A lifting slide needs something to trip its optical home switch. 200 a year.

Datum: the front face of the slide's tool plate is x = 0, positive to the rear; z = 0 is midway between two M3 threads in the plate's side edge. The plate is 8 mm thick and the threads sit at x = 4, z = ±5.

The switch does not move. Its slot is 5 mm wide, with its middle 0.75 mm outside the plate's edge face. The slot opens at x = 22 and its floor is at x = 31. With the slide at home the light beam is at z = +5, and the underside of a fixed block over the flag is at z = +23.

From home the slide goes 100 mm down. It can also overrun upward by 2 mm and then 8.8 mm more as its rubber stops give. The beam must stay blocked through all of that overrun, and nothing may touch.

The switch sits beside the plate's edge, so a flat flag on that edge is enough and needs no fold. Steel 1.5 mm thick puts its middle exactly in the slot's, with 1.75 mm free on each side.

It is 29 mm long: 7 mm into the slot and 2 mm short of its floor. The height of 18 mm comes from the overrun. When the slide has risen 10.8 mm, the beam crosses the flag 5.8 mm below its middle, and the flag reaches 9 mm down. Its top edge has then risen to z = +19.8, 3.2 mm under the fixed block. Going down, the beam clears after 4 mm, which gives the controller its home edge.

Two 3.4 mm holes on the threads leave a little room to set it. The blank is laser-cut with 1 mm corner radii, tumbled to take the burr off, and zinc plated.

CAD program (build123d, mm):

```python
"""Z flag, drawn lying flat: x is the brief's x, y is the brief's z, and z runs outward from the plate's edge face."""

from build123d import *

def pm(half, middle=0):
    return (middle - half, middle + half)


def grid(us, vs):
    return [(u, v) for u in us for v in vs]


CLEAR = {3: 3.4, 4: 4.5, 5: 5.5, 6: 6.6, 8: 9.0}
T = 1.5  # sheet thickness
TOOL_T = 8
Z_FLAG = (29, 18)
Z_FLAG_HOLES = pm(5)
CUT = Mode.SUBTRACT
DOWN = (Align.CENTER, Align.CENTER, Align.MAX)


def on(way, level, points):
    """Places on the face that looks toward way at that level; a point gives the other two of x, y, z."""
    k = "XYZ".index(way[1])
    normal = [0, 0, 0]
    normal[k] = 1 if way[0] == "+" else -1
    return [Location(Plane(origin=(*p[:k], level, *p[k:]), x_dir=(0, 1, 0) if k == 0 else (1, 0, 0), z_dir=normal)) for p in points]


def block(xs, ys, zs, mode=Mode.ADD):
    with Locations((min(xs), min(ys), min(zs))):
        Box(*(max(s) - min(s) for s in (xs, ys, zs)), align=Align.MIN, mode=mode)


def drill(places, d, depth):
    with Locations(*places):
        Cylinder(d / 2, depth, align=DOWN, mode=CUT)


with BuildPart() as flag:
    block((0, Z_FLAG[0]), pm(Z_FLAG[1] / 2), (0, T))
    fillet(flag.edges().filter_by(Axis.Z), 1)
    drill(on("+Z", T, grid([TOOL_T / 2], Z_FLAG_HOLES)), CLEAR[3], T)

result = flag.part
```
